An encoder is driven from a motor shaft through a floating resin disc with a hub on each side. One hub design serves both shafts. Heights are from the face on which the hub sits.

- Shaft stub: 4.9 mm with a flat 1.95 mm from the axis, 4.8 mm long.
- Seat: on the encoder side, a bearing's inner ring 8.2 mm across. The still parts round it must not be touched; from 10.5 mm across outward, the encoder's housing stands 1 mm above the ring's face.
- Disc: 26 mm across, its face 0.5 mm beyond the stub's end, with 0.5 mm of float either way. Two opposite slots, 2.8 mm deep, run out to the rim. They fit drivers 3.0 and 4.4 mm wide and press on them at radius 11.2 mm.
- Torque 0.015 N m, at up to 3000 rpm and about 100 °C, in grease.
- The hub turns in a 38 mm bore.
- 40,000 hubs a year are needed.

Torque is tiny, but the drivers' flanks set the encoder's angle, and the bore has a flat. At 40,000 a year, pressing and sintering steel powder forms arms, dogs and flatted bore in one stroke. Only the dogs' flanks are ground.

A nose 8 mm across and 1.5 high sits on the bearing's inner ring and lifts the arms clear of the still parts. The arms are 8 mm wide and 26 across, a bar rather than a full disc, which keeps the inertia down.

The dogs are 3 and 4.4 mm wide, so the coupling engages one way only. They start at radius 9 and run to the rim, past the disc's pressure point. They are 2.7 mm high and engage by 2.2 in the middle position. At full float they still clear the slot's floor by 0.1. Their tops have 0.4 mm chamfers to lead in. The bore is 5 mm, leaving 0.1 for adhesive on the stub.

CAD program (FreeCAD, mm):

```python
"""Coupling hub, finished. For the blank, set stock to what is left on each flank of the dogs for grinding."""

import math

import FreeCAD as App
import Part
from FreeCAD import Vector

STUB_D = 5
STUB_L = 4.8
STUB_FLAT = 2
COUPLING_D, HUB_ARM_W, HUB_BOSS_D, HUB_NOSE_D, HUB_NOSE_L = 26, 8, 12, 8, 1.5
DOG_W, DOG_IN, DOG_H, DOG_LEAD_IN = (3, 4.4), 9, 2.7, 0.4  # a narrow and a wide dog: it engages one way only


def hub_arms():
    r, boss_r, y, root_r = COUPLING_D / 2, HUB_BOSS_D / 2, HUB_ARM_W / 2, 1
    tip_x = math.sqrt(r**2 - y**2)

    # root fillet, tangent to the arm's side and to the boss
    centre = Vector(math.sqrt((boss_r + root_r)**2 - (y + root_r)**2), y + root_r, 0)
    on_arm = Vector(centre.x, y, 0)
    on_boss = centre * (boss_r / (boss_r + root_r))
    towards_root = (on_arm - centre) + (on_boss - centre)
    middle = centre + towards_root * (root_r / towards_root.Length)

    def opposite(p):
        return Vector(-p.x, p.y, 0)

    half = [
        Part.Arc(Vector(tip_x, -y, 0), Vector(r, 0, 0), Vector(tip_x, y, 0)).toShape(),
        Part.LineSegment(Vector(tip_x, y, 0), on_arm).toShape(),
        Part.Arc(on_arm, middle, on_boss).toShape(),
        Part.Arc(on_boss, Vector(0, boss_r, 0), opposite(on_boss)).toShape(),
        Part.Arc(opposite(on_boss), opposite(middle), opposite(on_arm)).toShape(),
        Part.LineSegment(opposite(on_arm), Vector(-tip_x, y, 0)).toShape(),
    ]
    other_half = [edge.rotated(Vector(0, 0, 0), Vector(0, 0, 1), 180) for edge in half]
    return Part.Face(Part.Wire(half + other_half))


def hub_dogs(stock):
    dogs = []
    top = STUB_L + DOG_H
    lead_in = DOG_LEAD_IN + stock
    for angle, width in zip((0, 180), DOG_W):
        y = width / 2 + stock
        profile = Part.makePolygon([
            Vector(DOG_IN, -y, STUB_L),
            Vector(DOG_IN, y, STUB_L),
            Vector(DOG_IN, y, top - lead_in),
            Vector(DOG_IN, y - lead_in, top),
            Vector(DOG_IN, -y + lead_in, top),
            Vector(DOG_IN, -y, top - lead_in),
            Vector(DOG_IN, -y, STUB_L),
        ])
        dog = Part.Face(profile).extrude(Vector(COUPLING_D, 0, 0))
        dogs.append(dog.rotated(Vector(0, 0, 0), Vector(0, 0, 1), angle))
    return dogs


def hub_bore():
    r = STUB_D / 2
    x = math.sqrt(r**2 - STUB_FLAT**2)
    left, right = Vector(-x, STUB_FLAT, 0), Vector(x, STUB_FLAT, 0)
    return Part.Face(Part.Wire([
        Part.Arc(left, Vector(0, -r, 0), right).toShape(),
        Part.LineSegment(right, left).toShape(),
    ]))


stock = 0.0

nose = Part.makeCylinder(HUB_NOSE_D / 2, HUB_NOSE_L)

# arms at full height, cleared down to STUB_L around the dogs
arms = hub_arms().translated(Vector(0, 0, HUB_NOSE_L)).extrude(Vector(0, 0, STUB_L - HUB_NOSE_L + DOG_H))
clearance = Part.makeBox(2 * COUPLING_D, 2 * COUPLING_D, DOG_H, Vector(-COUPLING_D, -COUPLING_D, STUB_L))
for dog in hub_dogs(stock):
    clearance = clearance.cut(dog)
arms = arms.cut(clearance)

hub = arms.fuse(nose).removeSplitter()
hub = hub.cut(hub_bore().extrude(Vector(0, 0, STUB_L)))
hub = hub.cut(Part.makeCone(STUB_D / 2 + 0.3, STUB_FLAT - 0.1, STUB_D / 2 + 0.4 - STUB_FLAT))

result = hub
Part.show(result)
```
